- Keeps a pair of 50 × 65 × 7 angular contact bearings in a robot's wrist by clamping their outer rings.
- Datum: the bearings' axis, and the housing face round their seat.
- The outer ring stands 0.08 to 0.38 mm out of that face, and must always be clamped.
- A shaft shoulder 54 mm across turns inside. A gear 77 mm across turns 6 mm above the face.
- Four M3 threads at a 36 mm radius, at 20°, 160°, −50° and −130°.
- A gearbox flange has its straight edge 35 mm from the axis, at 90°.
- Room: 80 mm across.
- The tool pulls with 60 N and tilts with 6 N m at rest.
- Runs in grease. 400 a year.

Height is the tight spot: ring, retainer and screw heads share 6 mm under a turning gear. With the ring 0.38 mm proud, a 2 mm plate and 3 mm heads, 0.6 mm remains. A thicker plate would soon touch.

The plate rests on the bearing alone, with a gap to the housing, and the screws pull it down across that gap. It therefore works in bending all the time, so I take C45 sheet for its higher yield.

The bore is 61 mm. It covers 2 mm of the outer ring all round and clears the turning shoulder by 3.5 mm. The outside is 79 mm, which leaves 1.8 mm of steel beyond the screw holes. One side is cut straight at 34 mm, 1 mm short of the gearbox flange. Laser cutting gives this shape without a tool, and zinc plating protects it on the shelf.

The model, in CadQuery:

```python
"""Bearing retainer. z = 0 is its side on the bearing, nominally 0.35 mm above the housing face."""

import math
import cadquery as cq

CLEARANCE = {2.5: 2.9, 3: 3.4, 4: 4.5, 5: 5.5, 6: 6.6, 8: 9, 10: 11}


def polar(radius, angle, x=0, y=0):
    return x + radius * math.cos(math.radians(angle)), y + radius * math.sin(math.radians(angle))


RETAINER_T, RETAINER_R, RETAINER_FLAT, RETAINER_BORE = 2, 39.5, -34, 61
RETAINER_SCREWS = [polar(36, a) for a in (20, -50, -130, 160)]  # M3

retainer = (
    cq.Workplane("XY")
    .circle(RETAINER_R)
    .circle(RETAINER_BORE / 2)
    .pushPoints(RETAINER_SCREWS)
    .circle(CLEARANCE[3] / 2)
    .extrude(RETAINER_T)
)

# clears the gearbox flange
retainer = retainer.cut(
    cq.Workplane("XY")
    .box(2 * RETAINER_R, RETAINER_R, RETAINER_T, centered=(True, False, False))
    .translate((0, -RETAINER_FLAT, 0))
)

result = retainer
```
